This is the driven disc of a small slip clutch, which protects a gearhead when the cassette platform it turns runs onto a stop. The disc takes torque from a coupling cross and passes it to two dry phenolic linings.

Datum is the rubbing face of the spring-side lining; heights count toward the motor.

- Linings: bore 33, outside 42, 1 mm thick. The second one's rubbing face is at 2 mm. The spring-side lining has nothing else to centre it.
- Springs press the pack with 131 N; friction is about 0.3, and slip should come near 1.5 N m. Breakaway may reach 1.9 N m.
- A Ø8 post comes up the middle to 3 mm and should centre the disc during assembly.
- Cross: Ø23, tenon 5.94 mm wide, from 3.8 to 8.8 mm, floating 0.8 mm either way. A Ø11 nose comes down through it to 6.6 mm.
- Room: Ø42.3 up to 3 mm, Ø28 above.

Yearly need: 150.

One piece does two jobs: a disc that slips between the linings, and a slotted boss that the cross drives. Made together they need no joint, and boss, bore and both friction faces are turned in one chucking. I use 303 stainless, a rustproof face for dry phenolic.

The disc is Ø41.5 x 2 mm. Two faces at an effective radius of 18.7 mm give 2 x 0.3 x 131 N x 18.7 mm = 1.5 N m.

On each side a Ø32.7 step fits the lining's 33 mm bore, and so centres the spring-side lining on the disc. The steps are 0.7 mm high, so a 1 mm lining can lose 0.3 mm before metal touches metal.

The boss is Ø23 and ends 8 mm above the spring-side face. Its slot is 6 mm wide and 5 mm deep, enough for the tenon even when the cross has dropped by 0.8 mm. A Ø13 counterbore of the same depth makes room for the nose, and the Ø8.3 hole below it fits over the post.

CAD program (build123d, mm):

```python
"""Clutch plate. Turns between the linings, which its steps centre; its slotted boss is the driven half of the Oldham coupling."""

from build123d import *

COUPLING_D = 23
TENON_W = 6
TENON_H = 5
CROSS_BORE = 13
LINING_BORE = 33
LINING_PLAY = 0.3
LINING_STEP = 0.7
CLUTCH_D = 41.5
CLUTCH_T = 2
CLUTCH_H = 8
GUIDE_HOLE_D = 8.3
UP = (Align.CENTER, Align.CENTER, Align.MIN)
DOWN = (Align.CENTER, Align.CENTER, Align.MAX)

with BuildPart() as plate:
    Cylinder(CLUTCH_D / 2, CLUTCH_T, align=UP)
    with Locations((0, 0, CLUTCH_T / 2)):
        Cylinder((LINING_BORE - LINING_PLAY) / 2, CLUTCH_T + 2 * LINING_STEP)
    Cylinder(COUPLING_D / 2, CLUTCH_H, align=UP)
    with Locations((0, 0, CLUTCH_H)):
        CounterBoreHole(GUIDE_HOLE_D / 2, CROSS_BORE / 2, TENON_H)  # room for the hub's nose
        Box(COUPLING_D, TENON_W, TENON_H, align=DOWN, mode=Mode.SUBTRACT)

result = plate.part
```
